Wanted: the wiper that keeps chips out of a guide block as it runs along its rail at up to 2 m/s. Depths are from the block's top, distances out from the centreline.

- Rail: top 14.6 wide at depth 12.5; 45 degrees to 10 out at 15.2; straight to 17.2; 45 degrees to 6.6 out at 20.6; straight to 22.5; then a widening foot. Four grooves, radius 2.08, centred 9.96 out at depths 13.14 and 19.26.
- Core: a steel plate 0.6 thick, flat on the cap, 1.7 off the rail.
- Cap: 43 wide, depths 0.6 to 25.3.
- Must bear on bare plate: screw heads 4.7 across, 18.8 out, depth 16.2; a fitting up to 9.24 across, depth 6.
- Strip seals, depths 24.7 to 25.3, end against the wiper with their edges 9.05 out. No gap may remain there.
- All seals of a block together may drag 5 N.
- Oil mist, 10 to 50 °C; 200,000 a year.

Oil mist points to NBR, pressed round the steel plate in a mould so that the two bond and the plate keeps the rubber from shrinking.

The drag limit shapes the lip. A solid 2.5 mm edge pressed onto the rail would grip it hard. I cut a groove 1.3 mm deep behind the edge, which leaves a lip about 0.9 mm thick that can bend. It follows the rail's whole head and waist, grooves included, and leans outward to push chips away. Its flat tip, 0.3 mm wide, is moulded 0.25 mm into the rail. I estimate about 2 N of pressure, to be tested.

At the bottom corners a web 0.6 mm thick continues each strip seal's lip through to the wiper's front, so chips find no gap.

Notches 5.4 mm wide clear the screw heads, and a 9.4 mm recess, open at the top, clears the fitting. All three then clamp steel on the cap, and no rubber creeps under them.

The part in FreeCAD (millimetres):

```python
"""End seal. Rubber moulded over the seal plate; its thin lip leans outward and wipes the rail's whole head and waist."""

from math import cos, radians, sin, sqrt, tan

import FreeCAD as App
import Part
from FreeCAD import Vector

HEIGHT = 30  # block's top to rail's foot
RAIL_W, RAIL_H, WAIST_W = 20, 17.5, 13.2
RAIL_TOP = HEIGHT - RAIL_H
FOOT_H, FOOT_CHAMFER = 4.1, 0.7
RIDGE_H = 2
SLOPE = (RAIL_W - WAIST_W) / 2  # 45 degrees from the waist to the head and to the foot
WAIST_Z = HEIGHT - FOOT_H - SLOPE
HEAD_Z = 16.2  # the ridge of the head, midway between two rows of balls
BALL_D, CONTACT = 4, 45
RACE_R = 0.52 * BALL_D  # preload and the races' crowning are some microns
ROW_Y, ROW_DZ = 9.9, 3
SCREW_D = 2.5
SCREW_Y = 18.8
CAP_W = 43
CAP_ZS = (0.6, 25.3)
CAP_CHAMFERS = (1.8, 0.8)
PLAY = 0.1
PORT_D = 6
PORT_Z = 6
BED_Y = 12
SEAL_T, NOTCH_W, STRIP_T = 2.5, 5.4, 0.6
LIP_L, LIP_EDGE, LIP_TIP, LIP_PRESS, NIPPLE_RECESS = 1.3, 0.3, 0.85, 0.25, 9.4
LIP_GAP, LIP_ROOT, LIP_RELIEF = 0.45, 0.95, 1.3  # off the rail: the lip's inner face, its back, the groove
PLATE_T, PLATE_RIM, PLATE_GAP, PLATE_R, OPENING_CORNER = 0.6, 0.8, 1.7, 0.5, 2.5
BED_Z = CAP_ZS[1] - STRIP_T
STRIP_LIP_Y = WAIST_W / 2 + CAP_ZS[1] - WAIST_Z - LIP_PRESS / cos(radians(45))
SIDES = (1, -1)
SCREWS = [(s * SCREW_Y, HEAD_Z) for s in SIDES]
PLATE_HOLES = [((0, PORT_Z), PORT_D + 4 * PLAY)] + [(at, SCREW_D + 2 * PLAY) for at in SCREWS]

# the races' centres lie on the balls' lines of contact
RACE_Y = ROW_Y + (RACE_R - BALL_D / 2) * cos(radians(CONTACT))
RACE_DZ = ROW_DZ + (RACE_R - BALL_D / 2) * sin(radians(CONTACT))


def both_sides(half):
    """A closed outline from its corners at +y."""
    return half + [(-y, z) for y, z in reversed(half)]


def prism(corners, x, length):
    """A plate along x from its corners (y, z)."""
    points = [Vector(x, y, z) for y, z in corners]
    return Part.Face(Part.makePolygon(points + points[:1])).extrude(Vector(length, 0, 0))


def curved_wire(x, curves):
    """A closed outline at x; two points (y, z) make a line, three an arc."""
    edges = []
    for curve in curves:
        points = [Vector(x, y, z) for y, z in curve]
        shape = Part.Arc(*points) if len(points) == 3 else Part.LineSegment(*points)
        edges.append(shape.toShape())
    return Part.Wire(edges)


def rail_room(x, gap):
    """Head with four races, waist and foot, with a gap all round and sharp corners."""
    side, waist, r = RAIL_W / 2 + gap, WAIST_W / 2 + gap, RACE_R - gap
    ridge0, ridge1, foot = HEAD_Z - RIDGE_H / 2, HEAD_Z + RIDGE_H / 2, HEIGHT - FOOT_H
    shift = gap * tan(radians(22.5))  # of a 45 degree corner, along its upright or level side
    diagonal = cos(radians(45))

    # a race's ends on the head's slope and on the ridge, as y and the distance from HEAD_Z
    depth = (RACE_Y + RACE_DZ - RAIL_W / 2 - RIDGE_H / 2) * diagonal - gap
    chord = sqrt(r ** 2 - depth ** 2)
    slope_y, slope_dz = RACE_Y - (depth + chord) * diagonal, RACE_DZ - (depth - chord) * diagonal
    mid_y, mid_dz = RACE_Y - r * diagonal, RACE_DZ - r * diagonal
    ridge_dz = RACE_DZ - sqrt(r ** 2 - (side - RACE_Y) ** 2)

    roof = (RAIL_W / 2 - (ridge0 - RAIL_TOP) + shift, RAIL_TOP - gap)
    upper = [(slope_y, HEAD_Z - slope_dz), (mid_y, HEAD_Z - mid_dz), (side, HEAD_Z - ridge_dz)]
    lower = [(side, HEAD_Z + ridge_dz), (mid_y, HEAD_Z + mid_dz), (slope_y, HEAD_Z + slope_dz)]
    waist0, waist1 = (waist, ridge1 + SLOPE + shift), (waist, WAIST_Z - shift)
    foot0, foot1 = (side, foot - shift), (side, HEIGHT - FOOT_CHAMFER + shift)
    end = (RAIL_W / 2 - FOOT_CHAMFER + shift, HEIGHT + gap)

    half = [(roof, upper[0]), upper, (upper[-1], lower[0]), lower, (lower[-1], waist0),
            (waist0, waist1), (waist1, foot0), (foot0, foot1), (foot1, end)]
    other = [[(-y, z) for y, z in reversed(curve)] for curve in reversed(half)]
    return curved_wire(x, half + [(end, (-end[0], end[1]))] + other + [((-roof[0], roof[1]), roof)])


def cap_corners():
    side, (z0, z1), (c0, c1) = CAP_W / 2, CAP_ZS, CAP_CHAMFERS
    return both_sides([(side - c0, z0), (side, z0 + c0), (side, z1 - c1), (side - c1, z1)])


def opening_corners(gap, tip):
    """An opening that stands so far off the rail at +y, from the leg's tip to the bridge."""
    head, waist, roof, waist_z = RAIL_W / 2 + gap, WAIST_W / 2 + gap, RAIL_TOP - gap, WAIST_Z - PLATE_RIM
    return [(waist + tip - waist_z, tip), (waist, waist_z), (head, waist_z - SLOPE), (head, roof + OPENING_CORNER),
            (head - OPENING_CORNER, roof)]


def plate_corners():
    """An ear at each side lies under a cap screw's head."""
    side, z0, z1 = CAP_W / 2 - PLATE_RIM, CAP_ZS[0] + PLATE_RIM, CAP_ZS[1] - PLATE_RIM
    corner, notch, ear = CAP_CHAMFERS[0], NOTCH_W / 2, PLATE_RIM - 2 * PLAY
    return both_sides([
        (side - corner, z0), (side, z0 + corner), (side, HEAD_Z - notch), (side + ear, HEAD_Z - notch + ear),
        (side + ear, HEAD_Z + notch - ear), (side, HEAD_Z + notch), (side, z1), *opening_corners(PLATE_GAP, z1)])


def make_seal_plate():
    plate = prism(plate_corners(), 0, PLATE_T)
    plate = plate.makeFillet(PLATE_R, [e for e in plate.Edges if e.BoundBox.XLength > PLATE_T / 2])
    for (y, z), d in PLATE_HOLES:
        plate = plate.cut(Part.makeCylinder(d / 2, PLATE_T, Vector(0, y, z), Vector(1, 0, 0)))
    return plate


def along_rail(*stations):
    """A loft through the rail's outline; each station is an x and the gap that the outline has there."""
    return Part.makeLoft([rail_room(x, gap) for x, gap in stations], True, True)


def lip_room():
    """The end seal's opening, which narrows to the lip's edge."""
    return along_rail((0, LIP_GAP), (SEAL_T - LIP_EDGE, -LIP_PRESS), (SEAL_T, -LIP_PRESS))


room, plate = lip_room(), make_seal_plate()
lip = along_rail((SEAL_T - LIP_L, LIP_ROOT), (SEAL_T, LIP_TIP - LIP_PRESS))

# frees the lip's back
relief = prism(both_sides(opening_corners(LIP_RELIEF, BED_Z)), SEAL_T - LIP_L, LIP_L).cut(lip)

seal = prism(cap_corners(), 0, SEAL_T).cut(room).cut(relief)

# the bottom seals' lips go on to the wiper, and close the corners
strip = Part.makeBox(SEAL_T, BED_Y - STRIP_LIP_Y, STRIP_T, Vector(0, STRIP_LIP_Y, BED_Z))
seal = seal.fuse(strip).fuse(strip.mirror(Vector(0, 0, 0), Vector(0, 1, 0))).removeSplitter()

# the cap screws and the nipple or plug bear on the bare plate
r = NOTCH_W / 2
for s in SIDES:
    y0, y1 = s * SCREW_Y, s * (SCREW_Y + NOTCH_W)
    notch = curved_wire(0, [
        ((y1, HEAD_Z - r), (y0, HEAD_Z - r)),
        ((y0, HEAD_Z - r), (y0 - s * r, HEAD_Z), (y0, HEAD_Z + r)),
        ((y0, HEAD_Z + r), (y1, HEAD_Z + r)),
        ((y1, HEAD_Z + r), (y1, HEAD_Z - r))])
    seal = seal.cut(Part.Face(notch).extrude(Vector(SEAL_T, 0, 0)))
r = NIPPLE_RECESS / 2
recess = curved_wire(0, [
    ((r, 0), (r, PORT_Z)),
    ((r, PORT_Z), (0, PORT_Z + r), (-r, PORT_Z)),
    ((-r, PORT_Z), (-r, 0)),
    ((-r, 0), (r, 0))])
seal = seal.cut(Part.Face(recess).extrude(Vector(SEAL_T, 0, 0)))

result = seal.cut(plate).removeSplitter()
Part.show(result)
```
